The moving table of a linear module, 1,000 a year. Distances are from the screw axis, across/up. Four guide blocks, 27 mm wide, have their tops at ±32.5/0 and stand 60 mm apart along the travel, each with four M3 on 20 × 20 mm. The ball nut has a 28 mm body, 37 mm long, and a 10 mm flange, 48 mm across, with M5 screws on a 38 mm circle at 45° and a grease port on that circle at 22.5°. The trough's floor lies at −25. A fixed roof, 90 mm wide and up to 24 high, leaves side slots from 8 to 16 high; it must lift out past the carriage. Below the slots, the base's walls begin at ±48.5. The roof's two screw ports, 6.6 mm wide, hang down to 14.4 at ±34. A saddle, 92.5 mm wide, bridges the roof and comes off before it: its tongues slide in the uprights from 20.5 to 22.1 high, and two countersunk M3, 70 mm apart at 27 high, hold it through the rear upright. A sensor flag takes two M3 on the rear side, 20 mm apart at 26 high. Tool plates sit at 33 high, with four M5 on 112 × 102 mm and two 5 mm dowels midway at ±51. The load is 60 kg, 30 mm off centre, with 1,020 N of thrust 50 mm above the tool face. Bumpers at ±35.5/6.5 push with 3.7 kN.

The table must reach round the roof, so its section is a deck below, two uprights outside and a keel for the nut. That section is constant, so I extrude it in 6063-T6 and machine only the contact faces, nut seat, recesses and holes.

The uprights are 9.5 mm wide and 93 mm apart, so the 90 mm roof lifts out. Each joins the deck through a neck 5 mm thick, with 1.5 mm free above and below in the slot. At peak thrust its stress is about 19 N/mm × 4.6 mm/(5²/6 mm²) = 21 MPa. A stop on the bumpers is worse: 3.7 kN at the same height makes it about 59 N/mm and 65 MPa, against a yield of at least 160 MPa.

The deck is 14.5 mm thick. Block screws are sunk to leave 5 mm under their heads. A 4 mm shoulder places the front blocks; the rear ones have 0.5 mm free, so they follow their own rail.

The nut's seat is 28.4 mm, so the screw's bearings can centre the nut before it is tightened. A drilled way leads from a nipple thread on the rear side to the grease port.

The model, in CadQuery:

```python
"""Carriage."""

import math
import cadquery as cq

CARRIAGE_L = 140
AXIS_Z = 31  # the screw axis; heights count from the base's underside
LEAD_IN = 0.4  # chamfer at the mouths of bores
CLEAR = {3: 3.4, 4: 4.5, 5: 5.5}  # ISO 273 medium clearance holes
CBORE = {3: 6, 4: 8, 5: 9}  # counterbores for ISO 4762 heads
CSINK = {3: 6.8}  # countersinks for ISO 10642 heads
PITCH = {2.5: 0.45, 3: 0.5, 4: 0.7, 5: 0.8, 6: 1}
SEAT_Z = 18
RAIL_Y = 32.5
BLOCK_W = 27
BLOCK_H = 13
BLOCK_HOLES = 20
BLOCK_PITCH = 60
BLOCK_TOP = SEAT_Z + BLOCK_H
PORT = (34, 48.7)
CARRIAGE_W, TOOL_Z, WING_Z, STRIP_EDGE = 112, 64, 40.5, 0.8
TOOL_Y, TOOL_PITCH, TOOL_DOWEL_D = 51, 56, 5
TOOL_THREAD, TOOL_DRILL, TOOL_DOWEL_DEPTH = 10, 12.6, 8.5
KEEL_HALF, KEEL_Z, HUMP_Z, KEEL_BORE = 18, 13, 50, 24
DECK_Z, SEAT_HALF, UPRIGHT_IN, UPRIGHT_R = 45.5, 46.3, 46.5, 0.8  # the cover lifts out between the uprights
PORT_WAY_W, PORT_WAY_Z = 9, 44.2
SHOULDER_H, FREE_SIDE = 4, 0.5
BLOCK_SCREW_Z = BLOCK_TOP + 5
FAR_RECESS, NEAR_RECESS = 14, 6  # the deck stands back from the uprights' ends and meets the bumpers
NUT_RECESS, NUT_NOTCH_W = 16, 51
NUT_FACE = CARRIAGE_L - NUT_RECESS
GREASE_BACK, GREASE_SLOPE, GREASE_PORT_L = 6, 9, 8  # drilled way from the rear upright to the nut's flange
NIPPLE_SPOT = 7.2
NIPPLE_SUNK = 0.7
NIPPLE_THREAD = 5.5
ARCH_EAVE = 51.5
TONGUE_T = 1.6
TRACK_DEPTH = 1.6
TRACK_PLAY = 0.3
SADDLE_SCREW_PITCH = 70
SADDLE_SCREW_Z = 58
NUT_D = 28
NUT_PCD = 38
NUT_BORE_L, NUT_PLAY, NUT_THREAD, NUT_DRILL = 40, 0.4, 12, 15
GREASE_PORT_ANGLE, GREASE_PORT_D = 22.5, 3
FLAG_SCREW_Z, FLAG_HOLES, FLAG_THREAD, FLAG_DRILL = 57, 20, 6, 8
SIDES = (-1, 1)


def row(pitch, count, middle=0):
    return [middle + pitch * (i - (count - 1) / 2) for i in range(count)]


def on_circle(diameter, angle, z=0):
    return diameter / 2 * math.cos(math.radians(angle)), z + diameter / 2 * math.sin(math.radians(angle))


def circle_of(diameter, first, z=0):
    """Four places on a circle about (0, z)."""
    return [on_circle(diameter, first + 90 * i, z) for i in range(4)]


BLOCKS = [(x, side * RAIL_Y) for side in SIDES for x in row(BLOCK_PITCH, 2, CARRIAGE_L / 2)]
BLOCK_PATTERN = [(x, y) for y in row(BLOCK_HOLES, 2) for x in row(BLOCK_HOLES, 2)]
BLOCK_SCREWS = [(x + dx, y + dy) for x, y in BLOCKS for dx, dy in BLOCK_PATTERN]
SADDLE_SCREWS = row(SADDLE_SCREW_PITCH, 2, CARRIAGE_L / 2)
TOOL_DOWELS = [(CARRIAGE_L / 2, side * TOOL_Y) for side in SIDES]
TOOL_HOLES = [(x, side * TOOL_Y) for side in SIDES for x in row(2 * TOOL_PITCH, 2, CARRIAGE_L / 2)]
FLAG_SCREWS = row(FLAG_HOLES, 2, CARRIAGE_L / 2)
GREASE_PORT = on_circle(NUT_PCD, GREASE_PORT_ANGLE, AXIS_Z)
SLOPE = math.radians(GREASE_SLOPE)
NIPPLE_SEAT = cq.Workplane(
    cq.Plane((NUT_FACE - GREASE_BACK, UPRIGHT_IN, (WING_Z + DECK_Z) / 2), (1, 0, 0), (0, math.cos(SLOPE), math.sin(SLOPE)))
).workplane(offset=(CARRIAGE_W / 2 - UPRIGHT_IN) / math.cos(SLOPE) - NIPPLE_SUNK)
GREASE_WAY_L = round((NIPPLE_SEAT.plane.origin.y - GREASE_PORT[0]) / math.cos(SLOPE))


def both_halves(corners):
    return corners + [(-u, v) for u, v in reversed(corners)]


def at_corners(*corners):
    """Picks the edges that run through corners (u, v) of the section, on both halves."""
    return lambda e: (round(abs(e.Center().y), 3), round(e.Center().z, 3)) in corners


def turned(profile):
    """A body of revolution from (radius, place along the axis)."""
    return cq.Workplane("XZ").polyline(profile).close().revolve(360, (0, 0, 0), (0, 1, 0)).val()


def hole(d, depth, mouth=0, cone=None):
    """A hole down from z = 0. mouth: the diameter of its 90 degree chamfer; cone: the diameter of the drill whose point ends it."""
    top = [(mouth / 2, 0), (d / 2, (d - mouth) / 2)] if mouth else [(d / 2, 0)]
    return turned([(0, 0), *top, (d / 2, -depth), (0, -depth - 0.18 * (cone or 0))])


def tapped(size, thread, drilled):
    """A blind tapped hole down from z = 0."""
    core = size - PITCH[size]
    return turned([(0, 0), (size / 2, 0), (size / 2, -thread), (core / 2, -thread), (core / 2, -drilled), (0, -drilled - 0.18 * core)])


def sink(body, plane, places, tool):
    """Cuts the tool into the body at places on a workplane."""
    return body.copyWorkplane(plane).pushPoints(places).cutEach(lambda loc: tool.moved(loc), True)


side = CARRIAGE_W / 2
shoulder, way_in, way_out = RAIL_Y - BLOCK_W / 2, PORT[0] - PORT_WAY_W / 2, PORT[0] + PORT_WAY_W / 2
track, track_low, track_high = UPRIGHT_IN + TRACK_DEPTH, ARCH_EAVE - TRACK_PLAY, ARCH_EAVE + TONGUE_T + TRACK_PLAY
section = both_halves([
    (KEEL_HALF, KEEL_Z), (KEEL_HALF, BLOCK_TOP - SHOULDER_H - 1), (shoulder, BLOCK_TOP - SHOULDER_H), (shoulder, BLOCK_TOP),
    (SEAT_HALF, BLOCK_TOP), (SEAT_HALF, WING_Z), (side, WING_Z), (side, TOOL_Z - STRIP_EDGE), (side - STRIP_EDGE, TOOL_Z),
    (UPRIGHT_IN, TOOL_Z), (UPRIGHT_IN, track_high), (track, track_high), (track, track_low), (UPRIGHT_IN, track_low),
    (UPRIGHT_IN, DECK_Z), (way_out, DECK_Z), (way_out - 1, PORT_WAY_Z), (way_in + 1, PORT_WAY_Z), (way_in, DECK_Z),
    (KEEL_HALF, DECK_Z), (KEEL_HALF, HUMP_Z)])

carriage = (
    cq.Workplane("YZ")
    .polyline(section).close()
    .moveTo(0, AXIS_Z).circle(KEEL_BORE / 2)
    .extrude(CARRIAGE_L)
    .edges("|X").filter(at_corners((KEEL_HALF, KEEL_Z), (KEEL_HALF, HUMP_Z))).fillet(3)
    .edges("|X").filter(at_corners((SEAT_HALF, WING_Z), (UPRIGHT_IN, DECK_Z))).fillet(UPRIGHT_R)
)

# the rear blocks take their place from their rail
carriage = carriage.cut(
    cq.Workplane("XY", origin=(0, shoulder - FREE_SIDE, BLOCK_TOP - 2 * SHOULDER_H))
    .box(CARRIAGE_L, 2 * FREE_SIDE, 2 * SHOULDER_H, centered=False)
)
for end, depth, width in ((0, FAR_RECESS, 2 * UPRIGHT_IN), (CARRIAGE_L, NEAR_RECESS, 2 * UPRIGHT_IN), (CARRIAGE_L, NUT_RECESS, NUT_NOTCH_W)):
    carriage = carriage.cut(
        cq.Workplane("XY", origin=(end, 0, 0)).box(2 * depth, width, TOOL_Z, centered=(True, True, False))
    )

nut_face = cq.Workplane("YZ", origin=(NUT_FACE, 0, 0))
# the screw, in its bearings, centres the nut in this seat
carriage = sink(carriage, nut_face, [(0, AXIS_Z)], hole(NUT_D + NUT_PLAY, NUT_BORE_L, NUT_D + NUT_PLAY + 2 * LEAD_IN))
carriage = sink(carriage, nut_face, circle_of(NUT_PCD, 45, AXIS_Z), tapped(5, NUT_THREAD, NUT_DRILL))
# meets the port in the nut's flange
carriage = sink(carriage, nut_face, [GREASE_PORT], hole(GREASE_PORT_D, GREASE_PORT_L, cone=GREASE_PORT_D))

carriage = carriage.cut(NIPPLE_SEAT.circle(NIPPLE_SPOT / 2).extrude(3 * NIPPLE_SUNK))
carriage = sink(carriage, NIPPLE_SEAT, [(0, 0)], tapped(4, NIPPLE_THREAD, GREASE_WAY_L))

carriage = (
    carriage.copyWorkplane(cq.Workplane("XY", origin=(0, 0, DECK_Z)))
    .pushPoints(BLOCK_SCREWS)
    .cboreHole(CLEAR[3], CBORE[3], DECK_Z - BLOCK_SCREW_Z, DECK_Z - BLOCK_TOP)
)

tool_face = cq.Workplane("XY", origin=(0, 0, TOOL_Z))
carriage = sink(carriage, tool_face, TOOL_HOLES, tapped(5, TOOL_THREAD, TOOL_DRILL))
carriage = sink(carriage, tool_face, TOOL_HOLES, hole(5, 1, 5 + 2 * LEAD_IN))
# H7 for the tool's ISO 2338 dowels
carriage = sink(carriage, tool_face, TOOL_DOWELS, hole(TOOL_DOWEL_D, TOOL_DOWEL_DEPTH, TOOL_DOWEL_D + 3 * LEAD_IN, TOOL_DOWEL_D))

rear = cq.Workplane("ZX", origin=(0, side, 0))
carriage = sink(carriage, rear, [(SADDLE_SCREW_Z, x) for x in SADDLE_SCREWS], hole(CLEAR[3], side - UPRIGHT_IN, CSINK[3]))
carriage = sink(carriage, rear, [(FLAG_SCREW_Z, x) for x in FLAG_SCREWS], tapped(3, FLAG_THREAD, FLAG_DRILL))

result = carriage
```
